This part joins a driven wheel to its shaft on a tugger; 400 a year. Distances in mm run outward from the outer face of the chain sprocket, which it butts against.

- Shaft: 20 diameter, ending at 45, with a 6 x 6 key that stands 2.5 proud and reaches to 41.
- A disc with an M8 screw in the shaft's end clamps the stack from outside.
- Wheel: 10 thick web with a 40 bore, its inner face at 30; six M6 screws on a 60 circle, put in from outside.
- A dust cap with a 39.88 bore is pressed on outside the web and needs a seat of about 6.
- A fixed chain guard passes 21 above the axis, its outer face at 12.
- Load: 620 N on the wheel, 24 Nm peak torque, reversing when it brakes.

Wheel and shaft must run true to each other, so I turn the bore, the spigot and the flange face in one chucking. The material is 42CrMo4, for a key that is loaded both ways.

At 24 Nm the key pushes with 24/0.010 = 2,400 N. Over about 38 mm of straight key, 2.5 mm high, that is 25 MPa. The keyway is broached right through.

The barrel is 36 mm, so it passes 3 mm below the chain guard. The flange, 76 mm across and 10 mm thick, starts at 20, well outside the guard, and is tapped right through for the six M6 screws. The wheel can then come off while the hub stays on the shaft.

The spigot is turned 0.04 mm under 40 and is 16 mm long: 10 mm centres the wheel and 6 mm holds the dust cap. It ends at 46, 1 mm past the shaft, so the end screw clamps the hub and not the shaft.

CAD program (CadQuery, mm):

```python
"""Hub. z runs outward along the shaft; the sprocket's outer face, the brief's zero, is at z = 104."""

import cadquery as cq

BLOCK_X = 76
AXLE_D = 20
SPACER = 10
SPROCKET_X, SPROCKET_W = BLOCK_X + SPACER, 18
HUB_X, HUB_FLANGE_X, HUB_END, HUB_SPIGOT, HUB_PCD, WEB_T = SPROCKET_X + SPROCKET_W, 134, 150, 40, 60, 10
AXLE_KEY = (117, 56, 6)
HUB_KEYWAY = AXLE_D / 2 + 2.8

back, spigot = HUB_FLANGE_X - WEB_T, HUB_SPIGOT - 0.04

part = (
    cq.Workplane("XY", origin=(0, 0, HUB_X))
    .circle(36 / 2)
    .extrude(back - HUB_X)
    .faces(">Z")
    .workplane()
    .circle(76 / 2)
    .extrude(WEB_T)
    .faces(">Z")
    .workplane()
    .circle(spigot / 2)
    .extrude(HUB_END - HUB_FLANGE_X)
    .faces(">Z")
    .workplane()
    .hole(AXLE_D)
)

part = part.faces("<Z").edges().chamfer(0.5)
part = part.edges(cq.selectors.RadiusNthSelector(-1)).chamfer(0.5)
part = part.faces(">Z").edges(cq.selectors.RadiusNthSelector(1)).chamfer(1)
part = part.faces(">Z").edges(cq.selectors.RadiusNthSelector(0)).chamfer(0.5)

part = (
    part.copyWorkplane(cq.Workplane("XY", origin=(0, 0, HUB_FLANGE_X)))
    .polarArray(HUB_PCD / 2, 30, 360, 6)
    .circle(6 / 2)
    .cutBlind(-WEB_T)
)

keyway = cq.Workplane("XY").rect(HUB_KEYWAY, AXLE_KEY[2], centered=(False, True)).extrude(HUB_END)

result = part.cut(keyway)
```
